At 400,000 a year, this piece joins a toy robot's leg to its waist and turns with the leg. From the point where the hip's axis crosses the leg's, with the waist toward -x, the waist, whose front and rear halves part through the hip's axis and close over this piece, has its face at x -6.6, with a 7.2 mm hole 3.1 mm long, chamfered 0.35 mm at its mouth, and behind it room for a friction ring of 7 mm bore and 1.5 mm cord, squeezed to 1.17; the thigh, about 11.6 mm across here, has a flat at x -3.5, and up through it comes the lower leg's tenon, 5 mm along x and 4 mm across, with a round top centred on the hip's axis and a 1.6 mm pilot hole along that axis for a 2 x 6 mm screw. The joint slips at about 80 mN m and must have no play, and a child may push 25 N sideways on the foot, 47.5 mm below.

The sideways push rules: 25 x 47.5 = 1,190 N mm on a 7 mm peg. The peg is bored to about 4.2 mm so that the screw can reach the tenon from the waist's side, which leaves 29.5 mm³ of section modulus and 40 MPa. That is too near the limit of ABS, so I mould it in acetal, which also runs well in a plastic seat. The root has a 0.5 mm radius.

A flange 10 mm across and 1.3 mm thick squeezes the ring against the waist's wall. On the other side a 9.8 mm collar fills the 3.1 mm between waist and thigh.

The head inside the thigh is arched and 6.6 mm wide. Its mortise is 0.08 mm smaller than the tenon both ways, so the leg's torque passes without play, with 1.3 mm of acetal on each side. The screw sits on 1.6 mm of material and only pins the tenon in place.

CAD program (build123d, mm):

```python
"""Hip peg."""

import functools
import math
from build123d import *

DRAFT, BOSS_DRAFT = 0.7, 1  # ribs and cores; round bosses
CONE = 0.025  # slope of round faces that stand across a parting
CORD, SQUEEZE = 1.5, 0.22  # the O-rings that brake the joints; 15 to 29% at 0.1 of scatter
RING_GAP = CORD * (1 - SQUEEZE)
ROOT = 0.5
FLANGE = 1.3
SHELL_CLEAR = 2.2
SCREW_SEAT = 1.6  # plastic under a screw's head
LEG_X = 20.5
HIP_WALL = 3.1
HIP_BOSS_X = 13.9
HIP_PEG, HIP_WELL = 7, 4.1  # the well for its screw cores it out
HIP_HEAD, HIP_HEAD_LOW, HIP_HEAD_R = 6.6, 3.8, 4.3  # the peg's head in the thigh: width, depth under the hip's axis, reach from the leg's axis
HIP_COLLAR, HIP_COLLAR_X = 9.8, 17
KNEE_LINK = 5
TENON, TENON_PRESS = 4, 0.08  # the knee link's end, tight in the hip peg's mortise


def post(d, z0, z1, draft=BOSS_DRAFT):
    """A round post, d across at z0, that grows by its draft toward z1."""
    way = Plane((0, 0, z0), x_dir=(0, 1, 0), z_dir=(0, 0, z1 - z0))
    if not draft:
        return Solid.make_cylinder(d / 2, abs(z1 - z0), way)
    return Solid.make_cone(d / 2, d / 2 + abs(z1 - z0) * math.tan(math.radians(draft)), abs(z1 - z0), way)


def turned(points, plane=Plane.XY):
    """A profile of (along, radius), turned about the plane's x axis; a third number rounds that corner."""
    with BuildPart() as body:
        with BuildSketch(plane) as profile:
            Polygon(*[p[:2] for p in points], align=None)
            for along, radius, round_by in (p for p in points if p[2:]):
                fillet(profile.vertices().sort_by_distance((along, radius, 0))[0], round_by)
        revolve(axis=Axis(plane.origin, plane.x_dir))
    return body.part


def peg_profile(d, wall, collar, tail=0, tail_d=0):
    """A peg from its inner end out to the rim of its collar, which bears on the wall at x = 0. The ring lies between that wall and the flange."""
    r, ring, back = d / 2, -wall - RING_GAP, -wall - RING_GAP - FLANGE
    end = [(-tail - CONE * tail_d / 2, 0), (-tail, tail_d / 2 - 0.2), (0.2 - tail, tail_d / 2), (back - CONE * CORD, tail_d / 2, 0.3)] if tail else [(back, 0), (back, r - 1)]
    flange = [(back + 0.07 * (not tail), r + CORD), (ring - CONE * CORD / 2, r + CORD), (ring + CONE * CORD / 2, r, 0.3)]
    return [*end, *flange, (-CONE * ROOT, r, ROOT), (CONE * (collar / 2 - r - ROOT), collar / 2)]


STANDING = Plane((0, 0, 0), x_dir=(0, 0, 1), z_dir=(1, 1, 0))  # turned profiles about the z axis
NOTCH_X = HIP_COLLAR_X - LEG_X  # the face of the thigh that the hip's collar lies on
HIP_SEAT = -KNEE_LINK / 2 - SCREW_SEAT  # under the hip screw's head, from the leg's axis


def hip_bore():
    return post(HIP_WELL, HIP_SEAT, -LEG_X - 8, DRAFT).fuse(post(SHELL_CLEAR - 0.1, 0.5 - KNEE_LINK / 2, HIP_SEAT - 1, 0)).rotate(Axis.Y, 90)


def hip_head(play=0):
    """The arched head that the hip peg has inside the thigh, about the hip's axis."""
    half, reach, low = HIP_HEAD / 2 + play, HIP_HEAD_R + play, HIP_HEAD_LOW + play
    with BuildPart() as room:
        add(turned([(-5, 0), (-5, reach - 0.1), (0, reach), (1.6, reach - 0.4), (3.6, reach - 1.6), (3.6, 0)], STANDING))
        Box(10, 10, 10, align=(Align.MAX, Align.CENTER, Align.CENTER))
    with BuildPart() as head:
        with BuildSketch(Plane.YZ.offset(NOTCH_X - 1)) as arch:
            with BuildLine():
                Polyline((-half, 0), (0.05 - half, -low), (half - 0.05, -low), (half, 0))
                ThreePointArc((half, 0), (0, half), (-half, 0))
            make_face()
            fillet(arch.vertices().group_by(Axis.Y)[0], 0.8)
        extrude(amount=10, taper=DRAFT)
        add(room.part, mode=Mode.INTERSECT)
    return head.part


def tenon(less=0):
    """The knee link's end, about the hip's axis."""
    with BuildPart() as end:
        with BuildSketch(Plane.YZ):
            with Locations((0, -HIP_HEAD_LOW / 2 - 1)):
                SlotCenterToCenter(HIP_HEAD_LOW + 2, TENON - less, rotation=90)
        extrude(amount=(KNEE_LINK - less) / 2, both=True)
    return end.part


@functools.cache
def make_hip_peg():
    """About the point where the hip's axis meets the leg's; the waist lies toward -x. The knee link's tenon stands tight in the head's mortise, which takes the hip's torque; the screw pins it there."""
    face, r, length = Plane((HIP_BOSS_X - LEG_X, 0, 0)), HIP_COLLAR / 2, HIP_COLLAR_X - HIP_BOSS_X
    with BuildPart() as peg:
        add(turned([*peg_profile(HIP_PEG, HIP_WALL, HIP_COLLAR - 0.6), (0.4, r), (length - 0.35, r), (length - 0.03, r - 0.3), (length, r - 1.3), (length, 0)], face))
        add(hip_head())
        add([tenon(TENON_PRESS), hip_bore()], mode=Mode.SUBTRACT)
    return peg.part


result = make_hip_peg()
```
